Barrel of a disposable 1 mL Luer lock syringe, 20 million a year. Positions run from the zero mark, nozzle forwards.
- Bore 4.7 mm, as pumps expect; 1.0 mL within 5%, read to 0.02 mL, contents visible.
- Oiled rubber stopper, 5.1 mm free diameter; its nose starts at zero and slopes 20° from flat.
- Rod when empty: 4.3 mm ribs; 4.6 +0.055/-0.02 mm disc, rear face at -6.9; thumb pad at -85.9. Stop the disc at least 5% past 1.0 mL against 15 N; leave 8 mm for fingers.
- ISO 80369-7 nozzle: tip 3.925 to 3.990 mm, 6% taper, 7.5 mm or longer, 2.1 mm or more proud of a right-hand, two-start thread: lead 5, root 8.0, crests 7.0 ±0.2 mm.
- Dead space under 0.05 mL; width under 20 mm.
- 60 N thumb push, tip blocked; 35 N needle pull; ethanol wipes; ethylene oxide at 55 °C.

The bore is the measure, so it stays parallel: 1.0 mL takes 57.6 mm, marked by 51 shallow ticks. Left bare, these would be clear on clear, and without numbers a dose couldn't be read safely. So the ticks are inked black, and a number is printed beside each bold one, at every 0.1 mL. The tube is corona-treated first, because ink holds poorly on untreated polypropylene, and the ink is a UV-cured one chosen to stand ethanol; a rub test with ethanol must confirm its hold. Clear medical polypropylene stands the ethanol and the heat, and injection moulding suits the volume.

The tube wall is 0.85 to 0.95 mm. At 60 N the pressure is 60/17.35 = 3.46 N/mm², which gives a mean of 3.46 × 4.7/(2 × 0.80) = 10.2 N/mm² under the tick where the wall is thinnest. The wall is thick for its bore, so the peak, at the bore, is 3.46 × (3.15² + 2.35²)/(3.15² - 2.35²) = 12.1 N/mm²; the plastic yields at about 25.

A ring of 4.5 mm opening catches the disc 6.4 mm past the last tick. It takes only 4.3% of the bore, so it strips off the core pin. Its opening must be held to 4.47 to 4.545 mm, so that the smallest disc, 4.58 mm, still catches. The mouth opens to 5.3 mm to gather the stopper.

The floor follows the stopper's nose, which leaves only the narrow nozzle bore as dead space. The cone is 8.8 mm long and 2.2 mm proud. Thread crests sit at 7.2 mm, the upper limit, to ease the core's release, so their tolerance is +0/-0.1 mm.

The 18 mm flange leaves 10.7 mm for fingers. Wings, ring and thread need load tests.

The model, in build123d:

```python
"""Barrel."""

from math import pi, radians, tan
from build123d import *

BLEND_R, EDGE_R, SMALL_R = 0.5, 0.25, 0.15
BORE = 4.7  # standard 1 mL syringe bore; it measures the dose, so it has no draft
MOUTH_X = -75.2
TUBE_D_REAR, TUBE_D_FRONT = 6.6, 6.4
FLANGE_SPAN, FLANGE_H, FLANGE_T = 18, 8.4, 1.5
FLANGE_FLAT, FLANGE_END, FLANGE_FLAT_R, FLANGE_END_R = 4, 4, 8, 1.5
SHOULDER_X, SHOULDER_L, COLLAR_D = 1.6, 1, 9.2
LEAD_IN_D, LEAD_IN_L = 5.3, 1  # takes the stopper's bands
RING_X, RING_L, RING_FACE = -70.7, 2.1, 0.5  # retaining ring, unbroken all round the bore: a short face stops the rod's disc, a long ramp lets it in
RING_BORE = 4.5  # within 5% of the bore, so that it strips off the core pin
RING_LAND = 0.3  # the ring's crest is a short cylinder that a plug gauge can try
FLOOR_SLOPE = tan(radians(20))  # barrel floor and stopper nose
PISTON_AREA = pi * BORE**2 / 4
FLANGE_X = MOUTH_X + FLANGE_T
COLLAR_REAR_X = SHOULDER_X + SHOULDER_L
LAND_X = RING_X - RING_FACE
TIP_X, LUER_TIP_D, LUER_TAPER, LUER_L, LUER_PROUD = 10.6, 3.96, 0.06, 8.8, 2.2
THREAD_D, THREAD_PITCH, THREAD_STARTS, THREAD_CREST_W, THREAD_FLANK = 8, 2.5, 2, 0.4, 25
THREAD_CREST_D = 7.2  # the upper limit of the standard's 7.0 +/- 0.2, so that the thread can strip off its core
COLLAR_MOUTH_D = 8.4  # a 45 degree lead-in runs from here down to the crests
WELL_D, WELL_DEPTH = 5.1, 1.5  # the collar's floor follows the shoulder and cores out the cone's root
NOZZLE_BORE_ROOT, NOZZLE_BORE_TIP = 2, 1.8
COLLAR_X = TIP_X - LUER_PROUD
CONE_ROOT_X = TIP_X - LUER_L
THREAD_LEAD = THREAD_PITCH * THREAD_STARTS
SCALE_L = 1000 / PISTON_AREA
DIVISIONS, BOLD_EVERY, TICK_DEPTH = 50, 5, 0.05
TICK_MID = 75  # degrees round the tube, from +Y toward +Z
FINE_TICK, BOLD_TICK = (0.4, 55), (0.6, 75)  # width, degrees of arc


def corners(sketch, *points):
    """The vertices of a sketch that lie at these points."""
    return [sketch.vertices().sort_by_distance((*p, 0))[0] for p in points]


def tube_at(x):
    """The point of the tube's outline at x."""
    return x, (TUBE_D_REAR + (TUBE_D_FRONT - TUBE_D_REAR) * (x - FLANGE_X) / (SHOULDER_X - FLANGE_X)) / 2


def lock_thread():
    """The ridges inside the collar, rooted in its wall, from its floor to its rim."""
    root_r = (THREAD_D + COLLAR_D) / 4
    root_w = THREAD_CREST_W + 2 * (root_r - THREAD_CREST_D / 2) * tan(radians(THREAD_FLANK))
    with BuildPart() as turn:
        with BuildLine() as path:
            Helix(THREAD_LEAD, THREAD_LEAD, root_r)
        with BuildSketch(Plane.XZ):
            Polygon((root_r, root_w / 2), (root_r - root_w / 2 / tan(radians(THREAD_FLANK)), 0), (root_r, -root_w / 2), align=None)
        sweep(path=path.line, is_frenet=True)
    with BuildPart() as thread:
        with Locations([Plane.YZ.offset(k * THREAD_LEAD) for k in range(2)]):
            with PolarLocations(0, THREAD_STARTS):
                add(turn.part)
        split(bisect_by=Plane.YZ.offset(COLLAR_REAR_X), keep=Keep.TOP)
        split(bisect_by=Plane.YZ.offset(COLLAR_X - SMALL_R), keep=Keep.BOTTOM)
        with BuildSketch(Plane.YZ):
            Circle(THREAD_CREST_D / 2)
        extrude(amount=COLLAR_X, mode=Mode.SUBTRACT)
    return thread.part


with BuildPart() as barrel:
    # Finger flange: two like tapered wings with rounded corners, between flats that keep the syringe from rolling
    wing_root, wing_end = (FLANGE_FLAT / 2, FLANGE_H / 2), (FLANGE_SPAN / 2, FLANGE_END / 2)
    with BuildSketch(Plane.YZ.offset(MOUTH_X)) as flange:
        Polygon((0, 0), (FLANGE_SPAN / 2, 0), wing_end, wing_root, (0, FLANGE_H / 2), align=None)
        fillet(corners(flange, wing_root), FLANGE_FLAT_R)
        fillet(corners(flange, wing_end), FLANGE_END_R)
        mirror(about=Plane.XZ)
        mirror(about=Plane.YZ)
    extrude(amount=FLANGE_T)
    fillet(barrel.faces().filter_by(Axis.X).edges(), EDGE_R)

    # Luer cone, collar, shoulder and tube
    tip, rim = (TIP_X, LUER_TIP_D / 2), (COLLAR_X, COLLAR_D / 2)
    well = (CONE_ROOT_X, (LUER_TIP_D + LUER_TAPER * LUER_L) / 2), (CONE_ROOT_X, WELL_D / 2), (CONE_ROOT_X + WELL_DEPTH, THREAD_D / 2)
    shoulder = (COLLAR_REAR_X, COLLAR_D / 2), tube_at(SHOULDER_X)
    with BuildSketch() as outline:
        Polygon((FLANGE_X, 0), (TIP_X, 0), tip, *well, (COLLAR_X, THREAD_D / 2), rim, *shoulder, tube_at(FLANGE_X), align=None)
        fillet(corners(outline, *shoulder), BLEND_R)
        fillet(corners(outline, tip, rim), EDGE_R)
        fillet(corners(outline, *well), SMALL_R)
    revolve(axis=Axis.X)
    fillet(barrel.edges().filter_by(GeomType.CIRCLE).sort_by_distance((FLANGE_X, 0, 0))[0], BLEND_R)
    add(lock_thread())

    # Lead-in across the collar's mouth and the starts of the thread
    foot_x = COLLAR_X - (COLLAR_MOUTH_D - THREAD_CREST_D) / 2 - EDGE_R
    with BuildSketch():
        Polygon((COLLAR_X, COLLAR_MOUTH_D / 2), (foot_x, THREAD_CREST_D / 2 - EDGE_R), (COLLAR_X, THREAD_CREST_D / 2 - EDGE_R), align=None)
    revolve(axis=Axis.X, mode=Mode.SUBTRACT)

    # Nozzle, floor, bore and lead-in
    with BuildSketch():
        Polygon((MOUTH_X, 0), (TIP_X, 0), (TIP_X, NOZZLE_BORE_TIP / 2),
                (FLOOR_SLOPE * (BORE - NOZZLE_BORE_ROOT) / 2, NOZZLE_BORE_ROOT / 2), (0, BORE / 2),
                (MOUTH_X + LEAD_IN_L, BORE / 2), (MOUTH_X, LEAD_IN_D / 2), align=None)
    revolve(axis=Axis.X, mode=Mode.SUBTRACT)

    # Retaining ring
    with BuildSketch():
        Polygon((RING_X, BORE / 2), (RING_X - RING_L, BORE / 2), (LAND_X - RING_LAND, RING_BORE / 2), (LAND_X, RING_BORE / 2), align=None)
    revolve(axis=Axis.X)

    # Graduation: grooves that are inked after moulding; the numbers beside the bold ones are only printed, so they have no shape here
    marks = [tube_at(-k * SCALE_L / DIVISIONS) for k in range(DIVISIONS + 1)]
    bold = marks[::BOLD_EVERY]
    fine = [mark for mark in marks if mark not in bold]
    for places, (width, arc) in ((fine, FINE_TICK), (bold, BOLD_TICK)):
        root_r = width**2 / (8 * TICK_DEPTH) + TICK_DEPTH / 2
        with BuildSketch(Plane.XY.rotated((TICK_MID - arc / 2, 0, 0))):
            with Locations([(x, y + root_r - TICK_DEPTH) for x, y in places]):
                Circle(root_r)
        revolve(axis=Axis.X, revolution_arc=arc, mode=Mode.SUBTRACT)

result = barrel.part
```
